- Houses a latch drive on a moving carriage.
- Datum: hub axis w, up; u across, y back; w = 0 at the frame's centre.
- Bearing block: shoulder at w = 19 mm, 23 mm spigot 7 long; M2.5 threads at u = ±13.2, y = ±6; 2 mm dowel at u = 13.6, y = 0. Below it hangs a 24 mm motor, down to w = -33. The unit enters from behind, then rises 7.5.
- Bracket at y = 39: M3 screws at (u, w) = (±11.3, 22.2), (±22.2, -2); 3 mm dowels at (±22.2, 12).
- Two switches, 18.4 from the axis, 32° either side of the rear: screws reached from above, terminals from the sides.
- Circuit board below: M3 at u = 21.4, y = -8.5 and 35.
- Harness clip in front: M3 at (11.3, 22.2).
- The frame leans 45°; screw heads pass 34 mm below its centre, under the (-u, -w) corner. The hub turns above w = 29.
- Load: 71 N along w, 0.8 N m.
- 100 a year.

A box open at both ends is what the drive needs, and standard 50.8 mm square tube with 6.35 mm walls is just that. I saw 56 mm of 6061 tube and face both ends; the cavity needs no milling, and the walls are thick enough for M3 threads in the ends.

A 25 mm slot in the floor, open to the rear, lets the 24 mm motor slide in with its bearing block. The roof has a 23.06 mm bore, so the spigot places the hub's axis; the tube's inside sets only its angle.

Two 13 x 12 mm windows in the roof let a key reach the switch screws, and a 28 x 29 mm window in each side opens the way to the terminals.

Leaning, the tube's lowest corner would reach 35.6 mm below centre and hit the screw heads. A 4 mm chamfer brings it to 33.1 mm, 0.9 mm clear.

The front end has six M3 holes; the clip uses one and the others are spare.

The part in build123d (millimetres):

```python
"""Head frame. x is u and z is w, but y counts from the front face: the hub's axis stands at y = 17. HUB_Y and HEAD_Y count from 2 mm in front of that face."""

from collections import namedtuple
from build123d import *

POCKET_R = 4.5
HEAD_W, HEAD_WALL, HEAD_Y, HEAD_R = 50.8, 6.35, 2, 0.8
HEAD_D, HEAD_CUT = 56, 4
HEAD_TOP, HEAD_IN, HEAD_MID = HEAD_W / 2, HEAD_W / 2 - HEAD_WALL, (HEAD_W - HEAD_WALL) / 2
FACE_U, FACE_W = 11.3, (9.5, -6.5)
REAR_SCREWS = [(s * u, w) for s in (-1, 1) for u, w in ((FACE_U, HEAD_MID), (HEAD_MID, -2))]
REAR_PINS = [(s * HEAD_MID, 12) for s in (-1, 1)]
HUB_Y = 19
MOTOR_WAY = 25
WINDOW, WINDOW_AT = (28, 29), (31, -2.5)  # in both side walls, to slide the switches and reach their terminals
KEY_WINDOW, KEY_WINDOW_R = (13, 12), 20.5  # in the roof, over each switch's screws
SPIGOT_D = 23
SPIGOT_PLAY = 0.06
LEG_HOLE_X = 13.2
ROOF_SCREW_Y = 6
ROOF_PIN_X = 13.6
ROOF_PIN_D = 2
SWITCH_SPLAY = 32
LEAD_IN = 0.3
BOARD_HOLE_U, BOARD_HOLE_Y = 21.4, (8.5, 52)  # for the circuit board's screws
PY = (0, 1, 0)
NY = (0, -1, 0)
PZ = (0, 0, 1)
NZ = (0, 0, -1)
SIDES = (-1, 1)
ON_FLOOR = (Align.CENTER, Align.CENTER, Align.MIN)
PITCH = {1.6: 0.35, 2: 0.4, 2.5: 0.45, 3: 0.5, 4: 0.7}
CLEAR = {1.6: 2, 2: 2.4, 2.5: 2.9, 3: 3.4, 4: 4.5}
CBORE_D = 6
SLIP, TIGHT = 0.05, 0.02  # over and under size, of the reamers for dowels that slide and that are pressed in
Holes = namedtuple("Holes", "kind d depth face at blind head", defaults=(False, 0))


def pilot_of(holes):
    """Diameter and depth of the drilled hole under a thread or a reamed hole."""
    if holes.kind == "tap":
        return round(holes.d - PITCH[holes.d], 2), holes.depth + 3 * PITCH[holes.d]
    return round(holes.d - 0.2, 1), holes.depth + 1


def mouth_of(holes):
    """Width of a hole's countersink or lead-in, if it has one."""
    return holes.head or (holes.d + 2 * LEAD_IN) * (holes.kind == "ream")


def hole_shape(holes):
    r, deep = holes.d / 2, holes.depth
    wall = [(r, 0), (r, -deep), (0, -deep)]
    if holes.kind == "counterbore":
        wall[:1] = [(CBORE_D / 2, 0), (CBORE_D / 2, -holes.head), (r, -holes.head)]
    elif mouth_of(holes):
        wall[:1] = [(mouth_of(holes) / 2, 0), (r, r - mouth_of(holes) / 2)]
    if holes.blind:
        d, end = pilot_of(holes)
        wall[-1:] = [(d / 2, -deep), (d / 2, -end), (0, -end - 0.3 * d)]
    return turned([(0, 0.1), (wall[0][0], 0.1), *wall])


def turned(outline):
    with BuildPart() as part:
        with BuildSketch(Plane.XZ):
            Polygon(*outline, align=None)
        revolve(axis=Axis.Z)
    return part.part


def seats(holes, lift=0):
    """A place at the mouth of each hole, lifted along it, with z pointing out."""
    return [Plane(Vector(at) + Vector(holes.face) * lift, z_dir=holes.face).location for at in holes.at]


def cut_holes(table):
    for holes in table.values():
        shape = hole_shape(holes)
        with Locations(*seats(holes)):
            add(shape, mode=Mode.SUBTRACT)


ROOF_GRID = [(s * LEG_HOLE_X, k * ROOF_SCREW_Y) for s in SIDES for k in SIDES]
FRAME_HOLES = dict(
    face=Holes("tap", 3, 6.5, NY, [(s * u, 0, w) for s in (1, -1) for u, w in ((FACE_U, HEAD_MID), *((HEAD_MID, w) for w in FACE_W))], True, 3.6),
    rear=Holes("tap", 3, 7, PY, [(u, HEAD_D, w) for u, w in REAR_SCREWS], True),
    pins=Holes("ream", 3 - TIGHT, 5, PY, [(u, HEAD_D, w) for u, w in REAR_PINS], True),
    block=Holes("drill", CLEAR[2.5], HEAD_WALL, PZ, [(x, HUB_Y - HEAD_Y + y, HEAD_TOP) for x, y in ROOF_GRID]),
    block_pin=Holes("ream", ROOF_PIN_D + SLIP, HEAD_WALL, PZ, [(ROOF_PIN_X, HUB_Y - HEAD_Y, HEAD_TOP)]),
    board=Holes("tap", 3, 7, NZ, [(BOARD_HOLE_U, y, -HEAD_TOP) for y in BOARD_HOLE_Y], True))


def motor_way():
    """The slot in the head's floor through which the latch motor slides in from behind."""
    with BuildSketch() as way:
        with Locations((0, HUB_Y - HEAD_Y + HEAD_D / 2)):
            SlotCenterToCenter(HEAD_D, MOTOR_WAY, rotation=90)
    return way.sketch


def window():
    with BuildSketch() as opening:
        with Locations(WINDOW_AT):
            RectangleRounded(*WINDOW, POCKET_R)
    return opening.sketch


def splayed(radius):
    """A place for each latch switch at that distance from the hub's axis, with y pointing away from it."""
    return [Rot(0, 0, -s * SWITCH_SPLAY) * Pos(0, radius) for s in SIDES]


def key_windows():
    with BuildSketch() as openings:
        with Locations((0, HUB_Y - HEAD_Y)):
            with Locations(*splayed(KEY_WINDOW_R)):
                RectangleRounded(*KEY_WINDOW, POCKET_R)
    return openings.sketch


with BuildPart() as frame:
    with BuildSketch(Plane.XZ) as section:
        Rectangle(HEAD_W, HEAD_W)
        lowest, *others = section.vertices().sort_by_distance((-HEAD_TOP, -HEAD_TOP))
        chamfer(lowest, HEAD_CUT)  # clears the screw heads that pass below
        fillet([section.vertices().sort_by_distance(corner)[0] for corner in others], HEAD_R)
        Rectangle(2 * HEAD_IN, 2 * HEAD_IN, mode=Mode.SUBTRACT)
    extrude(amount=-HEAD_D)
    extrude(motor_way(), amount=-HEAD_TOP, mode=Mode.SUBTRACT)
    extrude(Plane.YZ * window(), amount=HEAD_TOP, both=True, mode=Mode.SUBTRACT)
    extrude(key_windows(), amount=HEAD_TOP, mode=Mode.SUBTRACT)
    with Locations((0, HUB_Y - HEAD_Y)):
        Cylinder((SPIGOT_D + SPIGOT_PLAY) / 2, HEAD_TOP, align=ON_FLOOR, mode=Mode.SUBTRACT)
    cut_holes(FRAME_HOLES)

result = frame.part
```
